The far side of a robot's upper arm is an open tray full of screw heads, and it needs a cover. The robots are rented out, so it gets knocked and wiped down often.

Seen from outside, with the origin on the lower joint and y up the arm, the tray's rim follows two round ends: radius 66 at (0, 0) and radius 57 at (0, 435). Straight sides at x = -15 (y = 118 to 270) and x = 83 (y = 80 to 240) sweep into them by tangent arcs.

Four posts with M4 threads stand at (30, 82), (34, 180), (34, 277) and (22, 358). Each has a 10.5 mm seat sunk 2 mm below the rim, and its thread runs 11 mm deep from there. Nothing inside rises above the rim. The cover may stand out 30 mm. No screw head should show; bought flush caps 4 mm deep are available. It carries no load. Yearly need: 500.

ABS takes knocks and wipes clean, and moulding gives the shell and its screw tubes in one shot. I make the shell 3 mm thick, 558 mm long and 26 mm high. Its outer edge is rounded by 24 mm, so a knock glances off and a cloth finds no corner. The sides have 1.5° of draft.

Four tubes run down from the crown and enter the posts' seats by 2 mm. At 9.5 mm in a 10.5 mm seat they place the cover without a locating rib. They also carry the screws' clamping force straight to the metal, so the shell isn't squeezed.

Each tube ends in a well 8.4 mm wide and 6.5 mm deep. That holds a button head of 2.2 mm and the 4 mm cap above it. An M4 × 30 screw then has 8.5 mm of thread in the post.

The model, in build123d:

```python
"""Far arm cover."""

import math
from functools import cache
from build123d import *

Z = Vector(0, 0, 1)
UPPER_ARM = 435
SHELL = 3
SHELL_DRAFT = 1.5
BLANK_DEEP = 4
CLEAR = {3: 3.4, 4: 4.5, 5: 5.5, 6: 6.6, 8: 9, 10: 11, 12: 13.5}
BUTTON_HEAD = {3: (5.7, 1.65, 2), 4: (7.6, 2.2, 2.5), 6: (10.5, 3.3, 4)}  # ISO 7380: head, height, key
ARM_BACK, ARM_FRONT, HUB_J2, HUB_J3 = -83, 15, 66, 57  # side view at the covers' seam
BACK_STRAIGHT, FRONT_STRAIGHT = (80, 240), (118, 270)
ARM_COVER = 26
ARM_COVER_EDGE = 24
ARM_MIDDLE = (ARM_BACK + ARM_FRONT) / 2
ARM_POSTS = [(-30, 82), (ARM_MIDDLE, 180), (ARM_MIDDLE, 277), (-22, 358)]  # cover screws


def turned(profile):
    """A solid of revolution about z, from (radius, z) corners; a third number rounds its corner."""
    with BuildPart() as part:
        with BuildSketch(Plane.XZ) as section:
            with BuildLine():
                Polyline(*[corner[:2] for corner in profile], close=True)
            make_face()
            for r, z, radius in (corner for corner in profile if len(corner) > 2):
                fillet(section.vertices().sort_by_distance((r, z))[0], radius)
        revolve(axis=Axis.Z)
    return part.part


def tapered(outline, height, taper):
    """An outline on z = 0, drawn up with draft."""
    solid = Solid.extrude_taper(outline.face(), Z * height, taper)
    return solid if solid.center().Z > 0 else solid.mirror(Plane.XY)


def sweep_to_hub(x, z, hub_z, hub_r):
    """Where an arc that leaves an upright line at (x, z) runs tangent into a hub."""
    side = math.copysign(1, x)
    radius = ((z - hub_z) ** 2 + x * x - hub_r ** 2) / (2 * (hub_r - abs(x)))
    toward = Vector(x + side * radius, z - hub_z).normalized() * math.copysign(hub_r, radius)
    return toward.X, hub_z + toward.Y


def arm_outline(grow=0):
    """The arm's side view: a straight back and front, swept into the two hubs."""
    with BuildSketch() as sketch:
        with BuildLine():
            ends = []
            for x, (low, high) in ((ARM_BACK, BACK_STRAIGHT), (ARM_FRONT, FRONT_STRAIGHT)):
                ends.append((sweep_to_hub(x, low, 0, HUB_J2), sweep_to_hub(x, high, UPPER_ARM, HUB_J3)))
                Line((x, low), (x, high))
                TangentArc((x, low), ends[-1][0], tangent=(0, -1))
                TangentArc((x, high), ends[-1][1], tangent=(0, 1))
            ThreePointArc(ends[0][0], (0, -HUB_J2), ends[1][0])
            ThreePointArc(ends[0][1], (0, UPPER_ARM + HUB_J3), ends[1][1])
        make_face()
        if grow:
            offset(amount=grow)
    return sketch.sketch


BOSS_SLOPE = math.tan(math.radians(0.7))


def screw_well(thread):
    """Radius at the floor and depth of the well that takes a screw's head and its cap."""
    head, height, _ = BUTTON_HEAD[thread]
    return head / 2 + 0.4, height + 0.3 + BLANK_DEEP


def screw_boss(spot, bottom, top, thread, inner):
    """A tube from the link up to the shell, with the head's well; inner is the room that it stands in."""
    r, (well, deep) = CLEAR[thread] / 2, screw_well(thread)
    seat = top - deep
    with Locations((*spot, 0)):
        add(turned([(0, bottom), (r + 2.5, bottom), (r + 2.5 + (seat - 3 - bottom) * BOSS_SLOPE, seat - 3), (well + 1.8, seat - 1.5), (well + 1.9, inner + 0.5), (0, inner + 0.5)]))
        add(turned([(0, bottom - 1), (r + (seat - bottom + 1) * BOSS_SLOPE, bottom - 1), (r, seat), (well, seat), (well + (deep + 1) * BOSS_SLOPE, top + 1), (0, top + 1)]), mode=Mode.SUBTRACT)


def arm_cover_body(inset):
    with BuildPart() as part:
        add(tapered(arm_outline(-inset), ARM_COVER - inset, SHELL_DRAFT))
        fillet(part.faces().sort_by(Axis.Z)[-1].edges(), ARM_COVER_EDGE - inset)
    return part.part


@cache
def make_near_arm_cover():
    with BuildPart() as part:
        add(arm_cover_body(0))
        add(arm_cover_body(SHELL), mode=Mode.SUBTRACT)
        for spot in ARM_POSTS:
            screw_boss(spot, -2, ARM_COVER, 4, ARM_COVER - SHELL)
    return part.part


with BuildPart() as part:
    add(make_near_arm_cover().mirror(Plane.YZ))

result = part.part
```
